Subject: fins for the cargo glider, 200 a year (two each).

A fin stands upright on each end of the tailplane and carries a rudder. Measure from the tailplane's leading edge, x aft, and from its middle plane, z up.

Two metal angles, 76 mm long, hold the fin's inner face. Their upright legs reach 69 mm above and below the middle plane, and have 6.6 mm holes at x = 111 and 159, z = ±51. The rudder's hinge line is at x = 536.5 and needs 1.5 mm of gap. Its three hinges have round shanks, 4.8 mm thick, which go 30 mm into the fin at z = 0 and ±190.

The underside of the glider's floor is at z = -305, and the fin may not hang below it. The wings swing past at z = +320 as they fold and open; an aileron that is fully down then reaches z = +295. At 69 m/s, fin and rudder together take about 0.8 kN from the side. They stand in rain and are used once.

A flat plate is enough for a fin that flies once, so it is routed from 12 mm plywood and painted. The hinges ask for that thickness: a 4.9 mm hole drilled into the rear edge leaves about 3.5 mm of wood on each side.

It is 568 mm high, centred on the tailplane, so it ends 21 mm above the level of the floor's underside and 36 mm below the swinging wings, or 11 mm below an aileron that is fully down. It is 540 mm long and stops 1.5 mm short of the hinge line. Both front corners are clipped by 135 mm.

Above its angle the plate carries about 300 N on a lever of 107 mm, or 32 N m. Even if only a strip as wide as the 76 mm angle worked, that would be 18 MPa.

The worse place is behind the angles. When the air pushes the fin outward, off the tailplane's end, the plate and its 110 mm rudder carry about 600 N there on a lever of 235 mm, or 141 N m. Over the full height that is 10 MPa, but if only the 138 mm from the top of one angle to the foot of the other worked, it would be 43 MPa, about what birch plywood breaks at. The truth lies between, so before the first batch is made, one fin on its angles has to bear 122 kg of sand, one and a half times the 0.8 kN, spread over its inner face and the rudder's. The rudder is fixed in line with the fin for this, or it would swing down on its hinges and shed its share.

Upper and lower halves are alike, so one part serves both sides. The hinge holes are drilled in a jig, since all three must line up.

The model, in FreeCAD:

```python
"""Fin, lying flat: x aft from the tailplane's leading edge, y up from its middle plane (the brief's z), z through the plate from its middle."""

import FreeCAD as App
import Part
from FreeCAD import Vector

glue_gap = 0.1
tail_t = 48
tail_spar_y = 135
fin_t, fin_h, fin_front, fin_back, fin_clip = 12, 568, -5, 535, 135
angle_gauge = 27
angle_holes = (-24, 24)
rudder_hinges = (-190, 0, 190)
hinge_d, hinge_l = 4.8, 30


def bore(d, depth, origin, z):
    """A blind hole from the origin down its z."""
    return Part.makeCylinder(d / 2, depth, origin, -z)


def make_fin():
    top = [(fin_front, fin_h / 2 - fin_clip), (fin_front + fin_clip, fin_h / 2), (fin_back, fin_h / 2)]
    outline = [(x, -y) for x, y in top] + top[::-1]
    points = [Vector(x, y, -fin_t / 2) for x, y in outline]
    fin = Part.Face(Part.makePolygon(points + points[:1])).extrude(Vector(0, 0, fin_t))
    corners = [e for e in fin.Edges if abs(e.CenterOfMass.z) < 0.01 and e.CenterOfMass.x < fin_back - 1]
    fin = fin.makeFillet(15, corners)

    holes = [
        Part.makeCylinder(6.6 / 2, fin_t + 2, Vector(tail_spar_y + s, k * (tail_t / 2 + angle_gauge), -fin_t / 2 - 1))
        for s in angle_holes
        for k in (-1, 1)
    ]
    holes += [bore(hinge_d + glue_gap, hinge_l, Vector(fin_back, s, 0), Vector(1, 0, 0)) for s in rudder_hinges]
    return fin.cut(holes)


result = make_fin()
Part.show(result)
```
